Bare connectors of tinned brass join the battery leads inside a boat motor's head, and each end needs an insulating cover. A connector is 14 mm across and 36 mm long, with a 6.5 mm lead at each end. One cover goes on from each end and they meet in the middle, which is the datum, x = 0. Clamping screws lie sunk in the brass at x = 6 and must be reachable when the cover is slid back. Plus and minus connectors lie side by side with axes 19 mm apart, at up to 45 V and 60 A. Plastic ribs with round notches 17.6 mm across should hold the covered connector. Stay within 30 mm of the datum along the lead. The air is damp and salty. That makes four in a product and 16,000 a year.

The cover has to stretch on, stay on and insulate, so I mould it as a closed boot in EPDM.

Its bore is 13.6 mm, a slight stretch over the 14 mm brass, and 18.5 mm deep: half the connector and 0.5 mm more. The stretch shortens each boot by about 0.2 mm and moulding tolerance can take another 0.25 mm, so with bores of exactly half the connector up to 0.9 mm of live brass could show where two boots should meet. The extra 0.5 mm outdoes both, and the boots press on each other. A 2 mm end wall covers the brass's end.

Beyond that a nose runs to 27.5 mm. Its 6.2 mm bore grips the 6.5 mm lead over 9 mm and keeps damp out. The nose thins toward its tip, so that it bends with the lead.

Outside, the boot is 18 mm across, and 18.3 mm once it is stretched over the brass. That leaves 2.2 mm of rubber over the brass and 0.7 mm between neighbours, and the 17.6 mm notches pinch it enough to hold. To reach a screw, the boot slides back along the lead.

The part in CadQuery (millimetres):

```python
"""Connector sleeve."""

import cadquery as cq

SPLICE = (14, 36, 5.2)
SLEEVE = (18, 27.5, 6.2)

r, length, lead, bore, end = SLEEVE[0] / 2, SLEEVE[1], SLEEVE[2] / 2, SPLICE[0] / 2 - 0.2, SPLICE[1] / 2 + 0.5  # deeper than half the connector, so that two boots press on each other

result = (
    cq.Workplane("XY")
    .polyline([(0, bore), (end, bore), (end, lead), (length, lead), (length, lead + 1.4), (end + 2, lead + 2.4), (end + 2, r - 0.2), (0, r)])
    .close()
    .revolve(360, (0, 0, 0), (1, 0, 0))
    .edges("%CIRCLE")
    .edges(cq.selectors.RadiusNthSelector(-2))
    .fillet(1.5)
)
```
